Inside a moulding robot's control cabinet one frame carries all the equipment, and a hood lifts off it. Take as datum the foot of the wall facing the robot's beam, at mid-width. Four M8 bolts hang that wall on the beam, 78 mm to each side, 93 and 173 mm up. Front and rear panels, 396 mm apart inside, are screwed on along floor and wall; the front's lower corner next to the wall, 112 x 227 mm, is a panel of its own, which stays on with main switch and breaker when the hood is lifted; the hood's skin closes the far side, 284 mm away, from 36 mm up. At 305 mm the hood juts 90 mm toward the beam, and cables leave downward there through one M32 and six M20 glands. The wall carries four electronic units (6 kg, M5); the floor carries a DIN rail and a mains filter (M4, about 3 kg). A fan high in the rear panel draws air from below. A relay box with an 18 mm cable port hangs outside the wall. Build 200 a year.

Floor, wall and gland shelf follow one another round the cabinet, so I fold them from one 3 mm DC01 sheet, laser-cut and powder coated. The section runs from a 36 mm upstand along the 284 mm floor, up the 305 mm wall and out along the shelf. No weld is needed.

Flanges 22 mm wide along floor and wall take the panels' clinch nuts. They stand 395 mm apart outside, which leaves 0.5 mm of play a side. They stop short of the corner so that the brake can fold both pairs. The screwed-on panels then tie floor to wall like gussets.

With the hood off, and no help counted from the switch panel, the corner carries floor and equipment, about 6 kg at 0.17 m: 10 N m, or 18 MPa.

Ten slots of 90 x 6 mm in the floor let the air in. Equipment is held by clinch nuts, so units can be changed from inside. Two earth studs sit on the floor, on spots masked from the powder coat, so that their ring terminals lie on bare steel.

The part in build123d (millimetres):

```python
"""Cabinet chassis. Floor, mounting wall and gland shelf, with flanges for the hood's panels and the switch panel."""

from collections import namedtuple
from build123d import *

UP, DOWN, LEFT, RIGHT, FRONT, BACK = (0, 0, 1), (0, 0, -1), (-1, 0, 0), (1, 0, 0), (0, -1, 0), (0, 1, 0)
CUT = Mode.SUBTRACT
THIN, THICK, HEAVY = 2, 3, 5  # sheet for boxes, for brackets, and for brackets that reach far
RELIEF = 0.5  # gap between the gland shelf's edge and the hood's skin
SHEET_PLAY = 0.5  # on each side where one folded and coated box goes into another
LIP = 20
CLEARANCE = {3: 3.4, 4: 4.5, 5: 5.5, 6: 6.6, 8: 9, 10: 11, 12: 13.5}
CLINCH = {3: (4.2, 6.3, 1.5), 4: (5.4, 7.9, 2), 5: (6.4, 8.7, 2)}
EARTH_STUD = (5, 12)
BEAM_H = 110
BEAM_Z = 275
CABINET_X = -238
CABINET_W = 284
CABINET_D = 400
CABINET_Z = 197
HOOD_OUT, HOOD_SHELF, HOOD_R, HOOD_SEAM = 90, 305, 12, 36
PANEL_EDGE, PANEL_SCREWS_X, PANEL_SCREWS_Z = 12, (-225, -144, -98, -36), (60, 195, 283)
CABINET_HOLES = (156, 80)
SHELF_X, TRUNK_Y, GLANDS_Y, GLAND_D, TRUNK_GLAND_D = -195, -20, (-155, -115, 22, 130, -70, 75), 20, 32
AMPLIFIER, AMPLIFIER_Z, AMPLIFIERS_Y, CONTROLLER_Y = (60, 170, 170), 408, (-120, -35, 35), 125
DIN_X = -462
DIN_L = 330
NOISE_FILTER_XY = (-340, -90)
RELAY_BOX_Y = -130
RELAY_BOX_Z = 265
RELAY_PORT_D = 18
RELAY_PORT_Z = 243


def span(middle, size):
    return middle - size / 2, middle + size / 2


def middle(ends):
    return (ends[0] + ends[-1]) / 2


def extent(ends):
    return ends[-1] - ends[0]


def frame(origin, z=UP, x=None):
    """A place whose z axis points the given way."""
    return Plane(origin, x_dir=x or (BACK if abs(z[0]) == 1 else RIGHT), z_dir=z).location


def spots(xs, ys, zs):
    """Every combination of the given coordinates."""
    xs, ys, zs = (v if isinstance(v, (tuple, list)) else (v,) for v in (xs, ys, zs))
    return [(x, y, z) for x in xs for y in ys for z in zs]


FLOOR_Z, WALL_X = CABINET_Z + THICK, CABINET_X - THICK
CABINET_AT = Pos(CABINET_X, 0, CABINET_Z)
TRUNK_GLAND_AT, *GLANDS_AT = (frame((SHELF_X, y, CABINET_Z + HOOD_SHELF), DOWN) for y in (TRUNK_Y, *GLANDS_Y))
*AMPLIFIERS_AT, CONTROLLER_AT = (frame((WALL_X, y, AMPLIFIER_Z), LEFT, FRONT) for y in (*AMPLIFIERS_Y, CONTROLLER_Y))
DIN_RAIL_AT, NOISE_FILTER_AT = Pos(DIN_X, 0, FLOOR_Z), Pos(*NOISE_FILTER_XY, FLOOR_Z)
RELAY_PORT_AT = frame((CABINET_X, RELAY_BOX_Y - 32, RELAY_PORT_Z), RIGHT)
CHASSIS_EARTHS_AT = [Pos(x, 165, FLOOR_Z) for x in (-390, -350)]
Screws = namedtuple("Screws", "head d length grip places clinch")


def screws(head, d, length, grip, out, points, on=(Pos(),), clinch=0):
    """Screws that enter their threads at the points of each place in on; the heads stand grip further out. clinch: they enter sheet so thick, with a nut in its far face."""
    return Screws(head, d, length, grip, [at * frame(p, out) for at in on for p in points], clinch)


def panel_screws(out, xs, zs):
    y = out[1] * (CABINET_D / 2 - THIN - SHEET_PLAY)
    return screws("Button", 4, 8, THIN + SHEET_PLAY, out, spots(xs, y, PANEL_EDGE) + spots(-PANEL_EDGE, y, zs), [CABINET_AT], THICK)


CABINET_SCREWS = screws("Cap", 8, 20, THICK + HEAVY, LEFT, spots(CABINET_X + HEAVY, span(0, CABINET_HOLES[0]), span(BEAM_Z + BEAM_H / 2, CABINET_HOLES[1])))
FRONT_PANEL_SCREWS, SWITCH_PANEL_SCREWS = panel_screws(FRONT, PANEL_SCREWS_X[:2], PANEL_SCREWS_Z[2:]), panel_screws(FRONT, PANEL_SCREWS_X[2:], PANEL_SCREWS_Z[:2])
REAR_PANEL_SCREWS = panel_screws(BACK, PANEL_SCREWS_X, PANEL_SCREWS_Z)
AMPLIFIER_SCREWS = screws("Button", 5, 10, 5, UP, spots(0, span(0, AMPLIFIER[1] - 12), 0), [*AMPLIFIERS_AT, CONTROLLER_AT], THICK)
DIN_RAIL_SCREWS = screws("Button", 4, 6, 1, UP, spots(0, span(0, DIN_L - 12), 0), [DIN_RAIL_AT], THICK)
NOISE_FILTER_SCREWS = screws("Button", 4, 6, 1, UP, spots(0, span(0, 100), 0), [NOISE_FILTER_AT], THICK)
RELAY_BOX_SCREWS = screws("Button", 4, 8, THICK, LEFT, spots(CABINET_X, RELAY_BOX_Y - 25, span(RELAY_BOX_Z, 80)), clinch=THIN)


def rod(d, zs, on=(Pos(),), mode=Mode.ADD):
    """A cylinder along z of each place."""
    with Locations(*(at * Pos(0, 0, middle(zs)) for at in on)):
        Cylinder(d / 2, abs(extent(zs)), mode=mode)


def slots(plane, centres, size, depth, turn=0):
    with BuildSketch(plane.offset(depth[0])) as outline:
        with Locations(*centres):
            SlotOverall(*size, rotation=turn)
    extrude(outline.sketch, extent(depth), mode=CUT)


def folded(plane, corners, t, depth, radii=None):
    """Sheet bent at right angles, left of the line through the corners; inner radii are one thickness unless given."""
    lefts = [(Vector(b) - Vector(a)).normalized().rotate(Axis.Z, 90) * t for a, b in zip(corners, corners[1:])]
    near = [Vector(c) for c in corners]
    far = [c + a + b for c, a, b in zip(near, [Vector(), *lefts], [*lefts, Vector()])]
    with BuildSketch(plane.offset(depth[0])) as section:
        Polygon(*near, *far[::-1], align=None)
        for k in range(1, len(corners) - 1):
            inner, outer = (far[k], near[k]) if lefts[k - 1].cross(lefts[k]).Z > 0 else (near[k], far[k])
            radius = radii[k - 1] if radii else t
            fillet(section.vertices().sort_by_distance(inner)[0], radius)
            fillet(section.vertices().sort_by_distance(outer)[0], radius + t)
    extrude(section.sketch, extent(depth), dir=plane.z_dir)


def bore(at, places, d, zs):
    """Holes at places of the product, in the piece that stands at at."""
    rod(d, zs, [at.inverse() * place for place in places], CUT)


def clearance(at, *patterns):
    for s in patterns:
        bore(at, s.places, CLEARANCE[s.d], (0, s.grip))


def clinch_holes(at, *patterns):
    for s in patterns:
        bore(at, s.places, CLINCH[s.d][0], (-s.clinch, 0))


def stud_holes(at, *places):
    bore(at, places, EARTH_STUD[0], (-THICK, 0))


half, left, flange = CABINET_D / 2 - THIN - SHEET_PLAY, HOOD_R + 4 - CABINET_W, LIP + 2
with BuildPart() as chassis:
    folded(Plane.XZ, [(-CABINET_W, HOOD_SEAM), (-CABINET_W, 0), (0, 0), (0, HOOD_SHELF), (HOOD_OUT - THIN - RELIEF, HOOD_SHELF)], THICK, span(0, 2 * (half - 2 * THICK - 2)), (HOOD_R - THICK, THICK, THICK))
    folded(Plane.YZ, [(-half, flange), (-half, 0), (half, 0), (half, flange)], THICK, (left, -flange - 6))
    folded(Plane.XY, [(-flange, -half), (0, -half), (0, half), (-flange, half)], THICK, (flange + 6, HOOD_SHELF - 14))
    slots(Plane.XY, spots(-100, list(range(-10, 150, 16)), 0), (90, 6), (0, THICK))  # air inlet
    bore(CABINET_AT, [TRUNK_GLAND_AT], TRUNK_GLAND_D + 0.5, (-THICK, 0))
    bore(CABINET_AT, GLANDS_AT, GLAND_D + 0.5, (-THICK, 0))
    bore(CABINET_AT, [RELAY_PORT_AT], RELAY_PORT_D, (-THICK, 0))
    clearance(CABINET_AT, CABINET_SCREWS, RELAY_BOX_SCREWS)
    clinch_holes(CABINET_AT, FRONT_PANEL_SCREWS, SWITCH_PANEL_SCREWS, REAR_PANEL_SCREWS, AMPLIFIER_SCREWS, DIN_RAIL_SCREWS, NOISE_FILTER_SCREWS)
    stud_holes(CABINET_AT, *CHASSIS_EARTHS_AT)

result = chassis.part
```
